The saddle joins a tester's moving table to its guides. Take the table's centre and the top of the guide blocks as zero, y toward the rear.

Four blocks lie at x ±40, y -55 and +23. Each has four M3 threads 4 mm deep, 20 mm apart along y and 25 across. The table's underside is at z 22.5 and is held by M6 screws at x ±67, y ±29. Under the saddle hangs the ball nut's housing, 40 mm square, from y -78 to -38, with M5 threads at x ±10, y -68 and -48; it pushes with 361 N, or 1,080 N at peak.

A fixed cover 120 mm wide runs over the middle. Its ceiling is at z 13, and its skirts come down to z 8.5 from x 52.5 to 60. Fixed lips below them rise to z -1.

The table brings 600 N down at up to 150 mm sideways and 100 mm fore and aft, plus an 11 kg sample. We build 150 a year.

The cover leaves a slot from z -1 to 8.5 on each side, and the saddle has to reach through it. A 7 mm plate on the blocks passes with 1 mm below and 1.5 mm above. Outside the cover two cheeks, 12 mm thick and 80 mm long, rise to the table. Their inner faces stand 1 mm off the cover.

With 600 N at 150 mm, the nearer cheek takes 600 · 217 / 134 = 970 N. It stands 14.5 mm outside the blocks' outer screws, so the 80 mm wide wing sees about 22 MPa, and up to 180 at its end with the load 100 mm off as well. I mill plate and cheeks from one piece of 6061, which saves a joint under the table.

The M3 heads sink 2.5 mm. That leaves 4.5 mm under them, and an M3×8 screw then enters the block 3.5 mm without touching bottom. The M5 heads stand 2.5 mm proud, still 3.5 mm below the cover. The M6 threads run 14.5 mm down into the cheeks.

The model, in CadQuery:

```python
"""Saddle. Lies on the four blocks; its wings pass under the cover's skirts, and its cheeks carry the table"""

import cadquery as cq

BOTH = (-1, 1)
PITCH = {3: 0.5, 4: 0.7, 5: 0.8, 6: 1, 8: 1.25}
CORE = {3: 2.5, 4: 3.3, 5: 4.2, 6: 5, 8: 6.8}
CLEAR = {3: 3.4, 4: 4.5, 5: 5.5, 6: 6.6, 8: 9}
HEAD_ROOM = {3: 6, 4: 7.5, 5: 9.5, 6: 11}
AXIS_H = 33
MGN15 = (15, 10, 40, 32, 42.1, 16, 4, 20, 25, 4)
Y_AXIS_Z = 114
BED_SHELF = 49.5
BED_Z = Y_AXIS_Z - AXIS_H
Y_RAIL_X = 40
Y_BLOCKS = (-55, 23)
SADDLE_Z = BED_Z + BED_SHELF + MGN15[5]
SADDLE_T, SADDLE_W, SADDLE_Y, CHEEK_X, CHEEK_L, SADDLE_SINK = 7, 113, (-78, 45), (61, 73), 80, 2.5
HOUSING_SCREWS = [(x, y) for x in (10, 30) for y in (-10, 10)]
TABLE_Z = 169
TABLE_SCREW = (67, 29)


def about(width, middle=0):
    return middle - width / 2, middle + width / 2


def tap(body, points, z, m, depth):
    """Blind tapped holes, drilled two pitches deeper than their thread."""
    return (
        body.copyWorkplane(cq.Workplane("XY", origin=(0, 0, z)))
        .pushPoints(points)
        .cboreHole(CORE[m], m, depth, depth + 2 * PITCH[m])
    )


def counterbore(body, points, z, m, sink):
    return (
        body.copyWorkplane(cq.Workplane("XY", origin=(0, 0, z)))
        .pushPoints(points)
        .cboreHole(CLEAR[m], HEAD_ROOM[m], sink)
    )


def block_holes(guide, along, across):
    return [(u + a * guide[7] / 2, v + b * guide[8] / 2) for u in along for v in across for a in BOTH for b in BOTH]


TABLE_SCREWS = [(a * TABLE_SCREW[0], b * TABLE_SCREW[1]) for a in BOTH for b in BOTH]

top = TABLE_Z - SADDLE_Z

# Plate with its wings, the inner corners rounded
saddle = (
    cq.Workplane("XY", origin=(0, SADDLE_Y[0], 0))
    .box(SADDLE_W, SADDLE_Y[1] - SADDLE_Y[0], SADDLE_T, centered=(True, False, False))
    .union(cq.Workplane("XY").box(2 * CHEEK_X[1], CHEEK_L, SADDLE_T, centered=(True, True, False)))
    .edges("|Z")
    .filter(lambda e: abs(e.Center().x) < SADDLE_W / 2 + 0.01 and abs(e.Center().y) < CHEEK_L / 2 + 0.01)
    .fillet(3.5)
)

# Cheeks
cheeks = (
    cq.Workplane("XY")
    .pushPoints([(s * sum(CHEEK_X) / 2, 0) for s in BOTH])
    .rect(CHEEK_X[1] - CHEEK_X[0], CHEEK_L)
    .extrude(top)
)
saddle = saddle.union(cheeks)

# Screws of the table, the blocks and the nut housing
saddle = tap(saddle, TABLE_SCREWS, top, 6, 14.5)
saddle = counterbore(
    saddle, [(x, y) for y, x in block_holes(MGN15, Y_BLOCKS, about(2 * Y_RAIL_X))], SADDLE_T, 3, SADDLE_SINK
)
saddle = counterbore(saddle, [(v, SADDLE_Y[0] + u) for u, v in HOUSING_SCREWS], SADDLE_T, 5, SADDLE_SINK)

result = saddle
```
